This panel covers a drone's battery bay and is lifted off before every flight. Measured forward from its rear edge at the wing, the roof line is level for 103 mm and then falls by 13 degrees to a seam at 156 mm, where a flat nose cover carries on. A splice 16 mm wide, glued under both on the centreline, makes them one lid. The fuselage is 84 mm wide outside along the level part and 75.5 mm at the seam. The panel rests on the side walls' top edges. A grip is held by one M3 screw on the centreline, 75 mm ahead of the rear edge, and a stiffener with a 9 N magnet is fixed underneath. Dust must stay out, and sun falls on it all day. Annual need: 20.

Two flat sheets would meet at the change of slope and leave a second seam over the battery. One sheet of 0.6 mm birch plywood covers both slopes: it is laser-cut and then bent hot over a form. The bend has a radius of 40 mm, which stretches the outer face by only 0.3/40 = 0.75%.

The outline follows the outer faces of the fuselage, so the panel lies over the edges of the walls and covers the joint against dust. The seam at the nose cover is 0.3 mm wide, so that the sheets don't ride up on each other, and the splice closes only 16 of its 75.5 mm. The other 59.5 mm would let dust in, so they are filled with thickened epoxy. This is done on the bench once the splice holds both sheets, with adhesive tape under the slit until the epoxy has set; it is then sanded flush, before painting. Paint protects the outside; the places to be glued stay bare.

The sheet is too thin to be pulled by one screw alone. It relies on the stiffener beneath, which spreads the magnet's pull, and itself has just a 3.4 mm clearance hole for the grip's screw.

The model, in CadQuery:

```python
"""Hatch. x points to the right, y forward and z up; the rear edge lies at y = 0.3, and the level part's outer face at z = 15."""

import math
import cadquery as cq

DATUM_Z = 230  # here only a cutting height, ample for the panel
M3_CLEAR = 3.4
PLY = 0.6
HALF_WIDTH = 42
SHOULDER_Y = 103
NOSE_TAPER = 4.5  # degrees a side
ROOF_Z = 15
ROOF_FALL = 13
CREASE_R = 40
HATCH_Y, CABIN_Y = 157, 0.3  # hatch and cowl meet at a seam, and lift off as one lid
BAND_SCREW_Y = 75


def tan(degrees):
    return math.tan(math.radians(degrees))


def half_width(y):
    return HALF_WIDTH - max(y - SHOULDER_Y, 0) * tan(NOSE_TAPER)


def roof_z(y):
    return ROOF_Z - max(y - SHOULDER_Y, 0) * tan(ROOF_FALL)


def both_sides(corners):
    return [*corners, *((-x, y) for x, y in corners[::-1])]


# The section of the bent sheet, in y and z
fall_cos, fall_sin = math.cos(math.radians(ROOF_FALL)), math.sin(math.radians(ROOF_FALL))
setback = CREASE_R * tan(ROOF_FALL / 2)  # from the crease's corner to the ends of its arc
crease_rear = SHOULDER_Y - setback
crease_y, crease_z = SHOULDER_Y + setback * fall_cos, ROOF_Z - setback * fall_sin
front_y = HATCH_Y - 0.3  # the 0.3 to the cowl is filled with epoxy
front_z = roof_z(front_y)
ply_y, ply_z = PLY * fall_sin, PLY * fall_cos  # the sheet's thickness, square to the sloping part

panel = (
    cq.Workplane("YZ")
    .moveTo(CABIN_Y, ROOF_Z)
    .lineTo(crease_rear, ROOF_Z)
    .tangentArcPoint((crease_y, crease_z), relative=False)
    .lineTo(front_y, front_z)
    .lineTo(front_y - ply_y, front_z - ply_z)
    .lineTo(crease_y - ply_y, crease_z - ply_z)
    .tangentArcPoint((crease_rear, ROOF_Z - PLY), relative=False)
    .lineTo(CABIN_Y, ROOF_Z - PLY)
    .close()
    .extrude(HALF_WIDTH + 1, both=True)
)

# The fuselage seen from above
outline = (
    cq.Workplane("XY")
    .polyline(both_sides([(half_width(y), y) for y in (CABIN_Y - 1, SHOULDER_Y, HATCH_Y)]))
    .close()
    .moveTo(0, BAND_SCREW_Y)
    .circle(M3_CLEAR / 2)
    .extrude(DATUM_Z)
)

result = panel.intersect(outline)
```
